The left wall of a drone's nose cage joins floor and deck, guards a small camera and carries its tilt hinge. Coordinates in mm: y toward the tail, z up.

- Floor at z 6, with M3 screws from below at y -121.5 and -112.5. Deck at z 42, with one M3 screw from above at y -118.5. All three lie 2.5 mm outside the wall's inner face and enter by up to 5 mm.
- A camera side plate swings inside on an M2 screw at (-122, 34). Its 2 mm pin, 7 mm behind the axis, reaches 1 mm into the wall and must stop after 35 degrees downward.
- With the camera level, screw heads up to 4 mm wide pass through at (-119.5, 25.3) and (-121.5, 17.6).
- The side plate's front edge is at y -134 with the camera level, and at y -138.5 at full tilt.
- A body panel's inner face lies 5 mm outside the wall's inner face, with an M2 screw at (-98, 25.5). Its front edge comes in to 2.2 mm outside that face and runs from (-104.4, 34.6) to (-113, 26) and back to (-102, 14.4).
- A 5 mm standoff stands behind the wall at y -92, its axis 1.5 mm inside the wall's inner face.
- Cooling air must enter behind the camera.
- Nose-first crashes occur. Make 1,000 a year.

Threads in a thin wall and crash loads point to 6061-T6, milled and anodised.

A 5 mm rim runs along the foot, front and top, and a 2 mm web fills the rest. The rim's thickness comes from the M3 threads, which leave 1 mm of metal on each side. The threads are 5.8 mm deep and the drill 6.6 mm. The foot is 7.6 mm high, so 1 mm remains above each drilled hole.

The front edge reaches y -137.4. That is about 3 mm ahead of the level camera plate, so it takes the first hit; at full tilt the plate stands about 1 mm ahead of it. The cheek's outer front edges have a 1 mm chamfer.

The stop is a curved blind groove, 2.2 mm wide and 1.2 mm deep. It leaves at least 0.8 mm of web, so the groove does not show outside. Two 4.6 mm holes admit the camera screws without opening the cage.

Behind the rim, a 4 mm slanted slot lets air in through about 41 mm². It stands ahead of the panel's front edge and clears it by about 0.5 mm. That edge lies 0.2 mm off the web and would cover about nine tenths of a slot that ran along it further back, centred at (-107.5, 28.75). A 6 mm boss of full thickness meets the panel at its screw.

The part in OpenSCAD (millimetres):

```openscad
// Left cheek, lying flat: its x and y are the brief's y and z, and its inner face is at z = 0.

$fn = 96;
eps = 0.01;

M2 = 2;
M3 = 3;
M2_CLEAR = 2.2;
M3_CORE = 2.5;
BOTTOM_T = 3;
ARM_T = 8;
MIDDLE_T = 3;
PAD_T = 3;
BAY_H = 25;
BOTTOM_Z = PAD_T;
ARM_Z = BOTTOM_Z + BOTTOM_T;
MIDDLE_Z = ARM_Z + ARM_T;
FLOOR_Z = MIDDLE_Z + MIDDLE_T;
TOP_Z = FLOOR_Z + BAY_H;
CHEEK_T = 5;
WEB_T = 2;
CHEEK_CHAMFER = 1;
CHEEK_FOOT_Y = [-121.5, -112.5];
CHEEK_TOP_Y = -118.5;
CHEEK_THREAD = 5.8;
CHEEK_DRILL = 6.6;
CHEEK_FRONT = [[-127.5, TOP_Z], [-138, 23, 3], [-125.5, ARM_Z]];
CHEEK_BACK_Y = -94.8;
CHEEK_RECESS = [[-107.5, ARM_Z], [-109.5, 13.6, 1], [-124.2, 13.6, 2.2], [-132, 23.6, 2.2], [-127.6, 31.8, 2.2], [-113.5, 31.8, 1], [-109, TOP_Z]];
CHEEK_PLATE = concat(CHEEK_FRONT, [[CHEEK_BACK_Y, ARM_Z, 2], [CHEEK_BACK_Y, TOP_Z, 2]]);
CHEEK_RIM = concat(CHEEK_FRONT, CHEEK_RECESS);
CHEEK_HOLES = [for (y = CHEEK_FOOT_Y) [y, ARM_Z, -1], [CHEEK_TOP_Y, TOP_Z, 1]];  // y, z and the way it opens
INTAKE = [[-111, 31.5], [-108, 38]];  // between the rim and the body panel's front edge, which would cover it further back
INTAKE_W = 4;
TILT_AXIS = [-122, 34];  // each camera plate hangs on a countersunk screw from the inside
TILT_RANGE = 35;
STOP_RADIUS = 7;
STOP_DEPTH = 1.2;
CAMERA_HOLES = [[-119.5, 25.3], [-121.5, 17.55]];  // M2 side screws of a 20 mm camera, or of a 19 mm one with its shims: one, or two 8 mm apart
CAMERA_ACCESS_D = 4.6;
PANEL_SCREW = [-98, 25.5];
PANEL_BOSS_D = 6;

function xy(p) = [p[0], p[1]];
function unit(v) = v / norm(v);

// The arc that rounds corner p between its neighbours a and b.
function corner(a, p, b, r) =
    let (
        u = unit(a - p),
        v = unit(b - p),
        half = acos(u * v) / 2,
        centre = p + unit(u + v) * r / sin(half),
        from = p + u * r / tan(half) - centre,
        start = atan2(from[1], from[0]),
        sweep = (cross(v, u) > 0 ? 1 : -1) * (180 - 2 * half),
        steps = ceil($fn * abs(sweep) / 360)
    )
    [for (i = [0:steps]) centre + r * [cos(start + sweep * i / steps), sin(start + sweep * i / steps)]];

// A face from its corners; a corner's third number is its radius.
module outline(points) {
    n = len(points);
    polygon([
        for (i = [0:n - 1])
            let (p = points[i])
            each len(p) > 2
                ? corner(xy(points[(i + n - 1) % n]), xy(p), xy(points[(i + 1) % n]), p[2])
                : [p]
    ]);
}

// The front edge's two sides, carried on past the cheek's top and foot.
module front_wedge() {
    nose = xy(CHEEK_FRONT[1]);
    outline([
        nose + 3 * (CHEEK_FRONT[0] - nose),
        CHEEK_FRONT[1],
        nose + 3 * (CHEEK_FRONT[2] - nose)
    ]);
}

// Everything behind the slope of the front chamfer.
module chamfer_envelope() {
    hull() {
        translate([0, 0, -eps])
            linear_extrude(eps)
                offset(delta = CHEEK_T - CHEEK_CHAMFER) front_wedge();
        translate([0, 0, CHEEK_T])
            linear_extrude(eps)
                offset(delta = -CHEEK_CHAMFER) front_wedge();
    }
}

// The stop pin's way; its ends stop the camera's tilt.
module stop_groove() {
    translate([TILT_AXIS[0], TILT_AXIS[1], -eps]) {
        rotate(-TILT_RANGE)
            rotate_extrude(angle = TILT_RANGE)
                translate([STOP_RADIUS - M2_CLEAR / 2, 0])
                    square([M2_CLEAR, STOP_DEPTH + eps]);
        for (a = [0, -TILT_RANGE])
            rotate(a)
                translate([STOP_RADIUS, 0, 0])
                    cylinder(d = M2_CLEAR, h = STOP_DEPTH + eps);
    }
}

module intake_slot() {
    hull()
        for (p = INTAKE)
            translate(p) circle(d = INTAKE_W);
}

difference() {
    union() {
        linear_extrude(WEB_T) outline(CHEEK_PLATE);
        intersection() {
            linear_extrude(CHEEK_T) outline(CHEEK_RIM);
            chamfer_envelope();
        }
        translate(PANEL_SCREW) cylinder(d = PANEL_BOSS_D, h = CHEEK_T);
    }

    translate([0, 0, -eps])
        linear_extrude(CHEEK_T + 2 * eps) {
            for (p = CAMERA_HOLES)
                translate(p) circle(d = CAMERA_ACCESS_D);
            intake_slot();
            for (p = [TILT_AXIS, PANEL_SCREW])
                translate(p) circle(d = M2);
        }

    stop_groove();

    for (hole = CHEEK_HOLES)
        translate([hole[0], hole[1], CHEEK_T / 2])
            rotate([90 * hole[2], 0, 0])
                translate([0, 0, -eps]) {
                    cylinder(d = M3, h = CHEEK_THREAD + eps);
                    cylinder(d = M3_CORE, h = CHEEK_DRILL + eps);
                }
}
```
